This housing carries the upright swivel of a surgical laser's arm on top of its tower; one is needed for each of 150 machines a year. Heights are from the tower's head plate, which is 100 mm wide and has four M6 threads on a 76 mm circle and two 5 mm dowels, 38 mm either side of the axis. Two 25 × 47 × 12 mm angular contact bearings, back to back and with a 40° contact angle, stand on the plate, up to 24 mm, with a chosen 0.5 mm shim ring above their outer rings. The hollow spindle is 30 mm across from 24 to 44 mm, where a 55 mm flange begins. The arm weighs about 10 kg, up to 130 mm off the axis, and must not drift on a floor 5° out of level. A cap hides everything below 11 mm. A pull on the arm can add 43 N m. It is wiped with disinfectant.

Bearing seat and foot must be square to each other, so both are turned in one chucking from 6061, 100 mm across and 43 mm high. That leaves 1 mm under the spindle's flange.

The 47 mm seat is 24.5 mm deep: two bearings and the shim, whose thickness sets the grip on the outer rings as the four M6 bolts pull the housing down. The moment is 13 N m at rest and at most 56 with the pull. Back to back, the bearings' pressure centres lie 12 + 36 × tan 40° = 42 mm apart, so that is 1.3 kN on each bearing. The friction pads push almost in line with the upper centre and add 0.34 kN there: 1.7 kN, to be checked against its static rating.

Drift needs 13 × sin 5° = 1.1 N m. Two radial holes at 34 mm, above the cap, take friction pads under disc springs and M10 × 1 plugs. At 180 N each they give 2 × 180 × 0.3 × 15 mm = 1.6 N m, adjustable from outside. They sit 40° apart between two bolts, with 5 mm of wall left beside the bolt heads. Both push the same way, with 340 N in all.

Left open, the four bolt pockets at the top, 14 mm deep above the heads, and the two pad holes at the side, 20 mm deep, would hold liquid and dirt where no cloth reaches. All six are 11 mm across, so one size of silicone stopper closes them, 11.5 mm across and 8 mm long. Each is pressed in flush, with a thin wire beside it that lets the air out and is then drawn; on the round side its flat end is flush to 0.3 mm. To reach a bolt or reset a pad, a wood screw turned into the stopper pulls it out, and a new one goes in.

The part in OpenSCAD (millimetres):

```openscad
// Swivel housing.

$fn = 96;

SPINE_TOP = 1829;
HEAD_T = 20;
HEAD_TOP = SPINE_TOP + HEAD_T;
NECK_D = 100;
NECK_TOP = 1892;
NECK_PCD = 76;
BIG_BEARING = [25, 47, 12];  // 7005, in pairs back to back
BIG_SHOULDER_D = 30;
BIG_STACK = 2 * BIG_BEARING[2];
SHIM = 0.5;
DRAG_D = 9;
DRAG_PAD = 3.2;
DRAG_STACK = 3.8;
DRAG_PLUG = [10, 8];
SWIVEL_DRAGS = [70, 110];
SWIVEL_DRAG_Z = 34;
CLEAR_M6 = 6.6;
HEAD_M6 = 10;
NECK_H = NECK_TOP - HEAD_TOP;
eps = 0.01;

// A blind hole down from the origin.
module bore(d, depth) {
    translate([0, 0, -depth])
        cylinder(d = d, h = depth + eps);
}

// A blind dowel hole; the drill goes deeper than the reamer.
module reamed(d, depth) {
    bore(d, depth);
    bore(round(10 * (d - 0.2)) / 10, depth + 1);
}

// A clearance hole for an M6 socket cap screw whose head lies sunk.
module counterbored(depth, sunk) {
    bore(CLEAR_M6, depth);
    bore(HEAD_M6 + 1, sunk);
}

// The point at a distance from one corner towards another.
function towards(from, to, distance) =
    from + distance * (to - from) / norm(to - from);

// The half section of a turned piece, from corners [diameter, z] or [diameter, z, chamfer].
module half_section(corners) {
    n = len(corners);
    spots = [for (c = corners) [c[0] / 2, c[1]]];
    polygon([
        for (k = [0 : n - 1])
            let (neighbours = [spots[(k + n - 1) % n], spots[(k + 1) % n]])
            each len(corners[k]) > 2
                ? [for (other = neighbours) towards(spots[k], other, corners[k][2])]
                : [spots[k]]
    ]);
}

// For a pad at the origin, with its springs and plug, in a wall that is so high.
module drag_hole(height) {
    sunk = height - DRAG_PAD - DRAG_STACK - DRAG_PLUG[1];
    translate([0, 0, height]) {
        bore(DRAG_D, height + 2);
        bore(DRAG_PLUG[0], sunk + DRAG_PLUG[1] + 1.7);  // M10 x 1
        bore(DRAG_PLUG[0] + 1, sunk);
    }
}

module housing() {
    difference() {
        rotate_extrude($fn = 192)
            half_section([
                [BIG_BEARING[1], 0, 0.5],
                [NECK_D, 0, 0.5],
                [NECK_D, NECK_H, 2],
                [BIG_SHOULDER_D + 1, NECK_H, 0.5],
                [BIG_SHOULDER_D + 1, BIG_STACK + SHIM],
                [BIG_BEARING[1], BIG_STACK + SHIM]
            ]);

        // a silicone stopper closes each pocket, and each pad hole
        for (angle = [45 : 90 : 315])
            rotate([0, 0, angle])
                translate([NECK_PCD / 2, 0, NECK_H])
                    counterbored(NECK_H + eps, 20);

        // dowels
        for (x = [-NECK_PCD / 2, NECK_PCD / 2])
            translate([x, 0, 0])
                rotate([180, 0, 0])
                    reamed(5.03, 8);

        // where the pads rub on a shoulder spindle
        for (angle = SWIVEL_DRAGS)
            rotate([0, 0, angle])
                translate([BIG_SHOULDER_D / 2, 0, SWIVEL_DRAG_Z])
                    rotate([0, 90, 0])
                        drag_hole((NECK_D - BIG_SHOULDER_D) / 2);
    }
}

housing();
```
